For hoisting, a robot of about 300 kg needs a third lifting point, on the side of its hollow steel beam. The beam's wall is 4 mm thick and its side 120 mm high; the point lies 170 mm from the beam's end and 80 mm above its underside. An M12 eyebolt with a 20.5 mm shank and a 30 mm collar must screw in there and take a third of the weight, 1 kN. The beam is painted, and 300 are built a year.

Four millimetres of wall hold little more than two turns of an M12 thread, so the wall needs thickening from outside. A ring of S235 does that: it welds to the beam without trouble and is simply faced and parted off from 35 mm bright bar.

It is 12 mm long. With the wall behind it, the thread is 16 mm long, about nine turns, and the rest of the eyebolt's shank runs on into the hollow beam. The thread is cut through ring and wall together after welding, so the two can't be out of step and weld heat can't distort it. The eyebolt's collar sets the diameter. The lift pulls across the thread, so the 30 mm collar must bear all round. A 25 mm ring would leave 6.5 mm of metal round the thread, but inside the chamfer its face would be only 23 mm wide, 7 mm less than the collar. At 35 mm the face is 33 mm wide, and there is 11.5 mm of metal round the thread. A 1 mm chamfer breaks the outer edge, and the edge against the beam stays square for the weld.

The model, in build123d:

```python
"""Beam boss. It stands on the beam's side at z = 0, and z points away from the beam."""

from build123d import *

EYEBOLT = 12
BOSS_D = 35  # inside the chamfer, the face carries the eyebolt's 30 mm collar all round
BOSS_L = 12
FRONT = Plane.XZ  # sketches in x and z; its normal is -y


def outline(corners):
    """A polygon; a third number at a corner is its radius."""
    with BuildSketch() as sketch:
        Polygon(*[c[:2] for c in corners], align=None)
        for x, y, *radius in corners:
            if radius:
                fillet(sketch.vertices().sort_by_distance((x, y, 0))[0], radius[0])
    return sketch.sketch


def turned(profile):
    """A solid of revolution about z through (radius, z) corners."""
    revolve(FRONT * outline(profile), Axis.Z)


r, thread = BOSS_D / 2, EYEBOLT / 2
with BuildPart() as boss:
    turned([(thread, 0), (r, 0), (r, BOSS_L - 1), (r - 1, BOSS_L), (thread, BOSS_L)])

result = boss.part
```
